This cover closes a micro servo's case from below; we need 500,000 a year. Datum: its underside, z 0, at the case's centre, x lengthwise.

- Middle case: sits on it at z 5.3, 23 x 12 mm, corners R1. Rebates inside its long walls are 14.1 mm long, 0.8 mm high and 11.25 mm across.
- Four 1 mm screws enter from below at x ±10.2, y ±4.7. Heads are 1.8 mm across, 0.5 mm high, and may not stand out.
- Motor: axis x 6.3, 10 mm can from z 2.8 up, with two flats 8 mm apart that face along x. Its rear boss ends at z 1.6 and may drop by 0.2 mm at most.
- Board: 20.6 x 9.9 mm, corners cut by 2.6 mm, z 2.0 to 2.8.
- Lead: three 0.8 mm wires side by side through the -x wall, centred at z 1.6, pressed down by a tongue 3.6 mm wide, tapering 3° a side.

It sees knocks and drops at -10 to 50 °C.

At this volume the cover is injection moulded, in black PA6, which is tough and fills 0.8 mm walls. The mould parts at the seam and pulls straight, so every feature opens up or down, with 0.5° of draft on the walls.

Two lips, 14 mm long and 0.7 mm high, enter the rebates with 0.025 mm a side and line up the cases. Corner posts surround the 1.2 mm screw holes; the two beside the motor are cut back for its can. That leaves each of these two only 0.37 mm of wall beside its hole and, over the edge of its head recess, a sliver of floor 0.2 mm thick; both spots are short enough to fill. Recesses 0.6 mm deep keep the screw heads 0.1 mm inside the underside.

A 2.4 mm pad rises to z 1.5 under the motor's boss, so the motor can drop by 0.1 mm at most. The lead's notch is 3.8 mm wide at the seam and ends at z 1.2, level with the wires' underside. It is open at the top, so the lead is simply laid in and the tongue closes it.

CAD program (CadQuery, mm):

```python
"""Bottom cover. Origin on the floor."""

import math
import cadquery as cq

CASE_L, CASE_W, CORNER_R = 23.0, 12.0, 1.0  # at the seam, where the case is widest
SEAM_Z, DECK_Z = 5.3, 16.0
WALL, DECK_T, DRAFT = 0.8, 1.2, 0.5
SCREW_X, SCREW_Y, SCREW_HOLE = 10.2, 4.7, 1.2
POST_R = 1.15  # corner posts round the screws
HEAD_ROOM, HEAD_ROOM_H, HEAD_ROOM_DRAFT = 2.5, 0.6, 20
LIP_L, LIP_T, LIP_H = 14.0, 0.4, 0.7
MOTOR_PAD_D = 2.4
MOTOR_ROOM_D = 10.28  # at the seam; with draft the relieved posts stay 0.1 clear of the can
NOTCH_W = 3.8
NOTCH_DRAFT = 3
GAP = 0.1
BLEND = 0.2
OUTPUT_X, PIN_CENTRES, MOTOR_CENTRES = -5.5, 6.1, 5.7
PIN_X = OUTPUT_X + PIN_CENTRES
MOTOR_X = PIN_X + MOTOR_CENTRES
MOTOR_FLATS = 8.0
MOTOR_L = 12.0
MOTOR_BOSS_H = 1.2
BOARD_T = 0.8
WIRE_D = 0.8
CEILING_Z = DECK_Z - DECK_T  # the motor's front face seats here, in the middle case
BOARD_Z = CEILING_Z - MOTOR_L - BOARD_T
LEAD_Z = BOARD_Z - WIRE_D / 2
CORNERS = [(i * SCREW_X, j * SCREW_Y) for i in (-1, 1) for j in (-1, 1)]


def level(z, x=0):
    return cq.Workplane("XY", origin=(x, 0, z))


def rounded_rect(length, width, radius):
    return cq.Sketch().rect(length, width).vertices().fillet(radius)


def room(length, width, z, depth, post_r=POST_R):
    """The inside of a case piece, open at z: a drafted rectangle less the four corner posts."""
    post_corners = cq.selectors.BoxSelector((-SCREW_X, -SCREW_Y, -1), (SCREW_X, SCREW_Y, 1))
    outline = (
        cq.Sketch()
        .rect(length - 2 * WALL, width - 2 * WALL)
        .rarray(2 * (SCREW_X + post_r), 2 * (SCREW_Y + post_r), 2, 2)
        .rect(4 * post_r, 4 * post_r, mode="s")
        .reset()
        .vertices(post_corners)
        .fillet(post_r)
    )
    return (
        level(z)
        .placeSketch(outline)
        .extrude(depth, taper=DRAFT)
        .faces(">Z" if depth > 0 else "<Z")
        .edges()
        .fillet(BLEND)
    )


def motor_relief(z, depth):
    """What the two posts beside the motor give up for its can; open at z."""
    outline = (
        cq.Sketch()
        .circle(MOTOR_ROOM_D / 2)
        .rect(MOTOR_FLATS + 2 * GAP, 2 * SCREW_Y, mode="i")
    )
    return level(z, MOTOR_X).placeSketch(outline).extrude(depth, taper=DRAFT)


def lead_notch(reach):
    """The lead's notch in the bottom cover, from just inside the end wall outward."""
    bottom_z = LEAD_Z - WIRE_D / 2
    top = NOTCH_W / 2
    bottom = top - (SEAM_Z - bottom_z) * math.tan(math.radians(NOTCH_DRAFT))
    return (
        cq.Workplane("YZ", origin=(1.5 * WALL - CASE_L / 2, 0, 0))
        .polyline([(-top, SEAM_Z), (-bottom, bottom_z), (bottom, bottom_z), (top, SEAM_Z)])
        .close()
        .extrude(-reach)
    )


cover = (
    level(SEAM_Z)
    .placeSketch(rounded_rect(CASE_L, CASE_W, CORNER_R))
    .extrude(-SEAM_Z, taper=DRAFT)
    .faces("<Z")
    .edges()
    .fillet(BLEND)
)

# Recesses for the screw heads
cover = cover.cut(
    level(HEAD_ROOM_H)
    .rarray(CASE_L, CASE_W, 2, 2)
    .placeSketch(rounded_rect(2 * HEAD_ROOM, 2 * HEAD_ROOM, POST_R))
    .extrude(-HEAD_ROOM_H, taper=-HEAD_ROOM_DRAFT)
)

# Locating lips along the long walls
lip_y = (CASE_W - 2 * WALL + LIP_T) / 2
cover = cover.union(
    level(SEAM_Z).pushPoints([(0, -lip_y), (0, lip_y)]).rect(LIP_L, LIP_T).extrude(LIP_H)
)
cover = cover.edges("|X").edges(">Z").edges("<Y or >Y").chamfer(BLEND / 2)

cover = cover.cut(room(CASE_L, CASE_W, SEAM_Z, WALL - SEAM_Z))
cover = cover.cut(motor_relief(SEAM_Z, WALL - SEAM_Z))
cover = cover.cut(level(0).pushPoints(CORNERS).circle(SCREW_HOLE / 2).extrude(SEAM_Z))

# Pad that keeps the motor up in its seat
cover = cover.union(
    level(WALL, MOTOR_X)
    .circle(MOTOR_PAD_D / 2)
    .extrude(CEILING_Z - MOTOR_L - MOTOR_BOSS_H - GAP - WALL)
)
cover = cover.cut(lead_notch(2 * WALL))

result = cover
```
